Three small sensor boards sit in milled pockets of a steel base, and their undersides carry tracks and vias at 24 V. Design what keeps each one off the steel.

Datum is the sensor's beam on the board. The board spans x -8.5 to 27.5 and y -4.5 to 2.9, with 1 mm corners. Two M2 screws at (-5.5, -1.6) and (17.3, -1.6) clamp it to the pocket floor. The pocket's wall is at y -4.8, and wires drop through the floor from x 28.4 on.

The bottom of the sensor's slot is 2.8 mm above the board's underside. A moving flag passes through the slot 4.2 mm above the pocket floor and must not touch its bottom. Air is dry with some oil mist. Quantity: 1,500 a year.

Polyester film suits this: it insulates far beyond 24 V, resists oil, and keeps its thickness under a screw better than a soft pad. A thickness of 0.5 mm leaves 4.2 - 0.5 - 2.8 = 0.9 mm under the flag and is stiff enough to lay in the pocket by hand.

The outline repeats the board's, 36 x 7.4 mm with 1 mm corners. Every track is then covered up to the edge, while 0.3 mm remains to the pocket's wall and the wire drop stays open. Two 2.2 mm holes let the board's own screws hold the film, so it needs no glue and comes out with the board.

It is laser-cut flat from sheet, which needs no tool.

CAD program (OpenSCAD, mm):

```openscad
// Insulator. Keeps the tracks and vias under a board off the base.

$fn = 96;

CLEARANCE_2 = 2.2;  // M2 clearance hole
BOARD_X = [-8.5, 27.5];
BOARD_Y = [-4.5, 2.9];
BOARD_CORNER = 1;
BOARD_HOLES = [[-5.5, -1.6], [17.3, -1.6]];
INSULATOR_T = 0.5;

module board_outline() {
    difference() {
        translate([BOARD_X[0], BOARD_Y[0]])
            offset(r = BOARD_CORNER)
                offset(delta = -BOARD_CORNER)
                    square([BOARD_X[1] - BOARD_X[0], BOARD_Y[1] - BOARD_Y[0]]);
        for (p = BOARD_HOLES)
            translate(p)
                circle(d = CLEARANCE_2);
    }
}

linear_extrude(height = INSULATOR_T)
    board_outline();
```
